- Turns a servo's rotation into the stroke of a rod in a robot head massager.
- Datum: shaft axis and outer face of the servo horn.
- Horn: 22 mm diameter, four M2 threads on a 16 mm circle, and a central boss 5 mm in diameter and 2 mm high.
- Rod joint: an M3 bolt parallel to the shaft, 30 mm from it. A 7 mm spacer bears 4 mm from the horn face; the ball's centre is at 10 mm. The bolt reaches 4 mm past the spacer.
- The rod swings across the outer face when the crank is raised, so material beside the line from shaft to ball costs travel.
- Load: 20 N across the crank at the ball, with 31 N along it and 9 N parallel to the shaft at the bottom of a straight stroke, reversing.
- Need: 6 a year.

The rod sweeps past the outer face, so the crank is a thin taper: 23 mm round the horn, 10 mm at the tip and 3 mm thick, with its outer edge bevelled.

A 4 mm brass insert takes the ball's bolt. An 8 mm boss, 1 mm high, gives it full depth without thickening the arm. The horn screws' heads sink 1.4 mm and leave 1.6 mm of plastic under them. A 5.2 mm hole centres the crank on the horn's boss.

The ball sits 8.5 mm from the arm's middle plane, so 20 N also twists the arm by 170 N·mm. On a 10 × 3 mm section that is 170/(0.27 × 10 × 3²) = 7 MPa. The 31 N along the arm adds 31 × 8.5/15 = 18 MPa of bending, which PETG carries. The 9 N parallel to the shaft bends the arm the same way, but the taper widens toward the horn: 20 mm from the ball it is 19 mm wide, and the two make (31 × 8.5 + 9 × 20)/(19 × 3²/6) = 16 MPa. It is printed solid and flat, so the servo's torque runs along the layers.

CAD program (OpenSCAD, mm):

```openscad
// Crank.

$fn = 96;

CRANK_R = 30;
M2_CLEAR = 2.3;
INSERT_D = 4;
INSERT_L = 4;
LEAD_IN = 0.4;
HORN_PCD = 16;
HORN_PILOT = 5;
CRANK_T = 3;
CRANK_HUB_D = 23;
CRANK_TIP_D = 10;
CRANK_EDGE = 0.8;
CRANK_HEAD_D = 4.3;
CRANK_HEAD_SUNK = 1.4;
CRANK_BOSS_D = 8;  // round the insert of the ball's bolt
CRANK_BOSS_H = INSERT_L - CRANK_T;
eps = 0.01;

// disc with its top edge chamfered
module disc(d) {
    cylinder(d = d, h = CRANK_T - CRANK_EDGE);
    translate([0, 0, CRANK_T - CRANK_EDGE])
        cylinder(r1 = d / 2, r2 = d / 2 - CRANK_EDGE, h = CRANK_EDGE);
}

module arm() {
    hull() {
        disc(CRANK_HUB_D);
        translate([CRANK_R, 0, 0]) disc(CRANK_TIP_D);
    }
}

module horn_screw() {
    translate([0, 0, -eps])
        cylinder(d = M2_CLEAR, h = CRANK_T + 2 * eps);
    translate([0, 0, CRANK_T - CRANK_HEAD_SUNK])
        cylinder(d = CRANK_HEAD_D, h = CRANK_HEAD_SUNK + eps);
}

module horn_pilot() {
    r = HORN_PILOT / 2 + 0.1;
    translate([0, 0, -eps]) {
        cylinder(r = r, h = CRANK_T + 2 * eps);
        cylinder(r1 = r + LEAD_IN + eps, r2 = r, h = LEAD_IN + eps);
    }
}

module crank() {
    difference() {
        union() {
            arm();
            translate([CRANK_R, 0, 0])
                cylinder(d = CRANK_BOSS_D, h = CRANK_T + CRANK_BOSS_H);
        }
        horn_pilot();
        for (a = [0 : 90 : 270])
            rotate([0, 0, a]) translate([HORN_PCD / 2, 0, 0]) horn_screw();
        translate([CRANK_R, 0, -eps])
            cylinder(d = INSERT_D, h = INSERT_L + 2 * eps);
    }
}

crank();
```
